Each road wheel of a tracked carrier swings on its own arm. Positions are from the pivot's axis: forward means towards the wheel.

- Pivot boss: steel, 36 mm diameter.
- Wheel hub: steel, 56 mm diameter, axis 114 mm forward and 42.5 mm down.
- Spring seat: steel, 50 mm disc, 57 mm forward, underside 11 mm below the pivot.
- A beam's flat underside is 55 mm above the pivot. The arm must land on it at 16° of upward swing, beyond the spring.
- A fixed 10 mm pin, 28 mm behind and 28 mm below, must stop the arm at 3° of droop.
- A like arm faces it, pivot 56 mm behind. Side plates stand 60 mm apart.
- Load: 3.1 kN on the spring at full rise; 630 N sideways in a skid turn, where the wheel meets the ground, 155 mm below the pivot.
- Mud and stones; 400 a year.

One 12 mm plate does the work of lever, spring support and both stops, so laser cutting sets every position in one pass. The holes are 0.5 mm over the boss and hub, which are welded in and bored afterwards.

The upward stop is a horn 108 to 122 mm forward. Its top is cut to lie flat on the beam at 16°, so it lands on a face and not a corner. The droop stop is the arm's heel, a straight edge 21.5 mm behind the pivot. The ring round the boss has a 26.5 mm radius, which leaves 3 mm to the facing arm.

Sideways load is the hard case for a flat plate. Beside the boss the arm is about 41 mm deep, so 630 N × 87 mm on 41 × 12² / 6 mm³ gives about 56 MPa in bending. The force acts at the ground, about 120 mm below the arm, so twist adds about 50 MPa of shear. S355 leaves room for knocks against stumps.

The part in CadQuery (millimetres):

```python
"""Bogie arm."""

from math import cos, radians, sin
import cadquery as cq

CARCASS = 18
TREAD = 7
WHEEL_D = 175
AXLE_Z = CARCASS + TREAD + WHEEL_D / 2
BOGIE_HALF = 142
PIVOT_X, PIVOT_Z = 28, 155  # each wheel has an arm of its own, hinged this far from the middle of its pair
SWING = (-3, 16)
BOGIE_T = 12
EYE_R = 40
RING_R = 26.5
BOSS_D = 36
RUBBER_D = 50
RUBBER_X = 57
RUBBER_H = 58
RUBBER_SEAT_T = 8
HORN_X, DROOP_PIN, DROOP_PIN_Z = (108, 122), (10, 80), -28
WELD_GAP = 0.5
HUB_D = 56
BEAM = 60
BEAM_Z = 240


def outline(points):
    """A flat plate through (x, y) points; a third number rounds that corner."""
    plate = (
        cq.Workplane("XY", origin=(0, 0, -BOGIE_T / 2))
        .polyline([p[:2] for p in points])
        .close()
        .extrude(BOGIE_T)
    )
    for x, y, r in (p for p in points if len(p) == 3):
        plate = plate.edges("|Z").edges(cq.selectors.NearestToPointSelector((x, y, 0))).fillet(r)
    return plate


def under_beam(x, swing):
    """The height over the pivot of the arm's point that meets the beam at that swing."""
    return (BEAM_Z - BEAM / 2 - PIVOT_Z - x * sin(radians(swing))) / cos(radians(swing))


REACH, DROP = BOGIE_HALF - PIVOT_X, AXLE_Z - PIVOT_Z
RUBBER_Z = under_beam(RUBBER_X, 0) - RUBBER_H
HEEL_X = DROOP_PIN[0] / 2 - PIVOT_X * cos(radians(SWING[0])) + DROOP_PIN_Z * sin(radians(SWING[0]))


def make_bogie_arm():
    """+x points from the pivot to the wheel."""
    seat, heel = RUBBER_Z - RUBBER_SEAT_T, DROOP_PIN_Z - 6
    horn = [(x, under_beam(x, SWING[1]), 3) for x in HORN_X[::-1]]
    plate = outline([
        (HEEL_X, 0),
        (HEEL_X, heel, 4),
        (REACH - 12, DROP - EYE_R + 2),
        (REACH + 16, DROP + 30),
        *horn,
        (RUBBER_X + RUBBER_D / 2 + 14, seat, 8),
        (RING_R, seat, 4),
        (RING_R - 2, 8),
    ])
    pivot = cq.Workplane("XY", origin=(0, 0, -BOGIE_T / 2))
    axle = cq.Workplane("XY", origin=(REACH, DROP, -BOGIE_T / 2))
    return (
        plate
        .union(pivot.circle(RING_R).extrude(BOGIE_T))
        .union(axle.circle(EYE_R).extrude(BOGIE_T))
        .cut(axle.circle((HUB_D + WELD_GAP) / 2).extrude(BOGIE_T))
        .cut(pivot.circle((BOSS_D + WELD_GAP) / 2).extrude(BOGIE_T))
    )


result = make_bogie_arm()
```
